A generator's muffler is made of two drawn steel shells, each 42 mm deep, welded flange to flange. Between them goes a dividing wall that breaks up the exhaust pulses of an 81 cc engine without choking it.

From the centre of the joint: the cavities are 74 x 122 mm, and the flanges 96 x 144 mm with 32 mm corners. Gas enters one shell through a pipe of 19.6 mm bore, 35 mm above centre. It leaves the other through a 16.6 mm bore, 35 mm below. The shells reach about 350 °C. The wall is seam welded between the flanges. 50,000 a year.

The wall has to pass the gas but not in a straight line. Since the ports lie 35 mm above and below centre, I put the holes in the middle: 15 holes of 6 mm, in five columns and three rows at 11 mm pitch. The highest edge is 14 mm from centre and the inlet bore starts at 25 mm, so the jet meets solid sheet and has to turn.

Their area is 15 x 28.3 = 424 mm². That is 1.4 times the inlet bore and nearly twice the outlet, so the baffle isn't the narrowest place.

It is a flat 1 mm DC01 blank that runs out to the edge of the flanges, so one weld seam takes all three sheets. Five millimetres of steel between holes suit a compound die, which pierces and blanks in one stroke. Heat-resistant paint protects its edge from rust; inside the muffler the steel stays bare.

CAD program (CadQuery, mm):

```python
"""Muffler baffle."""

import cadquery as cq

SHELL = (76, 124, 22)  # length, width, corner
SHELL_RIM = 10
BAFFLE_T = 1


def inset(size, by):
    return size[0] - 2 * by, size[1] - 2 * by, size[2] - by


length, width, corner = inset(SHELL, -SHELL_RIM)

result = (
    cq.Workplane("XY")
    .box(length, width, BAFFLE_T, centered=(True, True, False))
    .edges("|Z")
    .fillet(corner)
    .faces(">Z")
    .workplane(origin=(0, 0, BAFFLE_T))
    .rarray(11, 11, 5, 3)
    .hole(6)
)
```
